- Backbone of a track module on a wall-climbing robot; this hand, 80 a year.
- Datum: pivot axis; x toward the idler, y away from the wall.
- Outer face:
  - pivot hub at (0, 0): spigot 42, four M5 on a 56 circle, the first on x
  - drive housing at (−140, 0): spigot 68, eight M4 on an 88 circle, the first on x
  - tensioner: M5 at x 55 and 71, y ±13
  - roller guide: M5 at y −42, x ±16.5, ±49.5, ±82.5
- Inner face: a flat 2 mm skin covers the heads of the tensioner's and guide's screws. A strip beside it is held by M6 bolts at (−60, 45) and (50, 45). On the skin sit the motor's drum and the pivot's seal ring, whose screws run through the plate into the drive housing and the hub; the ring's 42 mm spigot enters the plate's bore for the hub by 1 mm.
- Two 16 mm stop dowels, press fit, at (±45, 0), standing inward.
- A 7 mm motor lead runs under the skin from drive to hub.
- The track band runs round at y ±54.
- Idler at (140, 0): its inner disc, 108 mm across, turns level with the plate, just past its end.
- Loads: 105 N m at the drive, 2 kN at the pivot. Salt spray.

Everything in the module takes its position from this plate, so both large bores and all the holes are milled from one 10 mm plate of 6061-T6.

- The motor lead sets the thickness. Its groove is 8 mm wide and 8.5 mm deep, which lets the skin lie flat over a 7 mm cable and leaves a 1.5 mm floor.
- The groove dips toward the wall on its way, to pass the stop dowel at x −45.
- Screws for tensioner and guide are countersunk from the inner face, since the skin covers them.
- The outline is a 52 mm radius round the drive and runs on at y −52 above the lower band, 2 mm clear of it. On the upper side the plate stops at y 36; two ears reach up to 52 for the strip's bolts.
- At 105 N m, each of the eight drive screws has to hold 105 / 0.044 / 8 = 300 N.

The model, in build123d:

```python
"""Side plate. Z counts outward from the skin's inner face, so the plate lies from 2 to 12."""

import math
from build123d import *

CLEAR = {3: 3.4, 4: 4.5, 5: 5.5, 6: 6.6, 8: 9.0, 10: 11.0, 16: 16.5}
SUNK_HEAD = 2.24  # ISO 10642 head, in thread diameters
LEAD_IN = 0.5
PRESS = 0.03
SPAN = 280
DRIVE_X = -SPAN / 2
WHEEL_D = 108
SKIN_T, PLATE_T = 2, 10
PLATE_Z = SKIN_T + PLATE_T
PLATE_R, PLATE_TOP, PLATE_END = 52, 36, 97
ROLLER_D = 24
ROLLER_PITCH = 33
ROLLER_Y = (WHEEL_D - ROLLER_D) / 2
ROLLER_XS = [ROLLER_PITCH * (k - 2.5) for k in range(6)]
GROOVE_W = 8
GROOVE_DEPTH = 8.5
GROOVE_WAY = [(-112, -11.6), (-88, -21.5), (-58, -21), (-18, -6.5)]
SKIN_BOLT_XS = (-60, 50)
SKIN_BOLT_Y = 45
PIVOT_RISE = 75
PIVOT_FALLS = (26, 26, 56, 56)
STOP_R = 45
STOP_D = 16
BUFFER_D = 22
PIVOT_SWING = (PIVOT_RISE + max(PIVOT_FALLS)) / 2
STOP_ANGLE = math.radians(PIVOT_SWING) + 2 * math.asin((STOP_D + BUFFER_D) / 4 / STOP_R)
STOP_DOWELS = [(s * STOP_R * math.sin(STOP_ANGLE), STOP_R * math.cos(STOP_ANGLE)) for s in (-1, 1)]
HUB_SPIGOT_D = 42
HUB_PCD = 56
DRUM_PCD = 88
HOUSING_SPIGOT_D = 68
TENSION_FOOT_X = 78
TENSION_SCREWS = [(x, y) for x in (55, 71) for y in (-13, 13)]
DRIVE = Pos(DRIVE_X, 0)
FLIP = Rot(180, 0, 0)
BELOW = (Align.CENTER, Align.CENTER, Align.MAX)


def circle_of(count, diameter, z=0, start=0):
    return [Rot(0, 0, start + 360 * k / count) * Pos(diameter / 2, 0, z) for k in range(count)]


def bore(d, depth):
    Cylinder(d / 2, depth, align=BELOW, mode=Mode.SUBTRACT)


def seating(d, depth):
    """A bore that takes a spigot or a dowel, with its lead-in."""
    bore(d, depth)
    Cone(d / 2, d / 2 + LEAD_IN, LEAD_IN, align=BELOW, mode=Mode.SUBTRACT)


def countersunk(m, depth):
    bore(CLEAR[m], depth)
    Cone(m / 2, SUNK_HEAD * m / 2, (SUNK_HEAD - 1) * m / 2, align=BELOW, mode=Mode.SUBTRACT)


SKIN_BOLTS = [(x, SKIN_BOLT_Y) for x in SKIN_BOLT_XS]


def frame_outline():
    with BuildSketch() as outline:
        with Locations(DRIVE):
            Circle(PLATE_R)
        Polygon((DRIVE_X, -PLATE_R), (PLATE_END, -PLATE_R), (PLATE_END, -PLATE_TOP), (TENSION_FOOT_X, -PLATE_TOP / 2), (TENSION_FOOT_X, PLATE_TOP), (DRIVE_X, PLATE_TOP), align=None)
        fillet(outline.vertices().filter_by(lambda v: v.X > 0 or abs(v.Y - PLATE_TOP) < 0.1), 6.5)
    return outline.sketch


with BuildSketch() as outline:
    add(frame_outline())
    with Locations(*[(x, PLATE_TOP) for x in SKIN_BOLT_XS]):
        SlotCenterToCenter(2 * (SKIN_BOLT_Y - PLATE_TOP), 2 * (PLATE_R - SKIN_BOLT_Y), rotation=90)
    fillet(outline.vertices().filter_by(lambda v: abs(v.Y - PLATE_TOP) < 0.1 and min(abs(v.X - x) for x in SKIN_BOLT_XS) < 10), 6.5)
with BuildPart() as part:
    with BuildSketch(Plane.XY.offset(SKIN_T)):
        add(outline.sketch)
    extrude(amount=PLATE_T)
    for x, d in ((0, HUB_SPIGOT_D), (DRIVE_X, HOUSING_SPIGOT_D)):
        with Locations((x, 0, PLATE_Z)):
            seating(d, PLATE_T)
    with BuildSketch(Plane.XY.offset(SKIN_T)):  # groove for the motor lead, and a pocket that saves weight; the skin covers both on a film of sealant
        with BuildLine() as way:
            FilletPolyline(*GROOVE_WAY, radius=24)
            offset(amount=GROOVE_W / 2)
        make_face()
        with Locations((-74, 16)):
            RectangleRounded(34, 26, 5)
    extrude(amount=GROOVE_DEPTH, mode=Mode.SUBTRACT)
    with Locations(*[DRIVE * hole for hole in circle_of(8, DRUM_PCD, PLATE_Z)]):
        bore(CLEAR[4], PLATE_T)
    with Locations(*circle_of(4, HUB_PCD, PLATE_Z)):
        bore(CLEAR[5], PLATE_T)
    with Locations(*[(x, y, PLATE_Z) for x, y in SKIN_BOLTS]):
        bore(6, PLATE_T)
    with Locations(*[Pos(x, y, SKIN_T) * FLIP for x, y in STOP_DOWELS]):
        seating(STOP_D - PRESS, PLATE_T)
    with Locations(*[Pos(x, y, SKIN_T) * FLIP for x, y in TENSION_SCREWS + [(x, -ROLLER_Y) for x in ROLLER_XS]]):
        countersunk(5, PLATE_T)

result = part.part
```
